Where each foot of a grill's lid handle meets the lid, a trim piece goes between them. The foot is a 28 mm tube on an insulating washer 28 mm across and 1.5 thick, drawn down by an M6 screw from inside the lid, which is 1 mm painted steel curved to a radius of 263 mm. The grip is 76 mm above the feet and may be pushed sideways with 80 N, shared by two feet; the lid is hot, the tube must stay cool, and rain reaches everything. The yearly need is 40,000, two for each grill.

The piece has to spread the foot's load on thin sheet, hide the washer and not carry heat round it. Each foot brings 40 N × 76 mm = 3 N m, so the bezel has a flat base about 30 mm across for the washer to sit on.

Outside the base it rises 3.5 mm at 45 degrees to a flat rim 44 mm across. The rim's top is 2 mm above the washer, which hides its edge, yet the sloping side stays 2 mm clear of the tube, so heat has no metal path from rim to handle.

Stainless 304, 0.8 mm thick, needs no paint that clamping could crack. It is blanked, dished with 2 mm inside bends, trimmed, and pierced last with a 7 mm hole for the screw. Tumbling and polishing finish it.

The part in CadQuery (millimetres):

```python
"""Bezel."""

import math
import cadquery as cq

THIN = 0.8
CLEAR_M6 = 7
BEZEL_D = 44

RISE = 3.5
r = 2  # inside radius of the bends
R = r + THIN  # outside radius of the bends
s = math.sin(math.radians(45))
k = math.tan(math.radians(22.5))

# Centres of the lower and upper bends
x1, z1 = BEZEL_D / 2 - 6 - R * k, R
x2, z2 = BEZEL_D / 2 - 2.5 + r * k, RISE - r

bezel = (
    cq.Workplane("XZ")
    .moveTo(CLEAR_M6 / 2, 0)
    .lineTo(x1, 0)
    .tangentArcPoint((R * s, R * (1 - s)))
    .lineTo(x2 - r * s, z2 + r * s)
    .tangentArcPoint((r * s, r * (1 - s)))
    .lineTo(BEZEL_D / 2, RISE)
    .lineTo(BEZEL_D / 2, RISE + THIN)
    .lineTo(x2, RISE + THIN)
    .tangentArcPoint((-R * s, -R * (1 - s)))
    .lineTo(x1 + r * s, z1 - r * s)
    .tangentArcPoint((-r * s, -r * (1 - s)))
    .lineTo(CLEAR_M6 / 2, THIN)
    .close()
    .revolve(360, (0, 0, 0), (0, 1, 0))
)

result = bezel
```
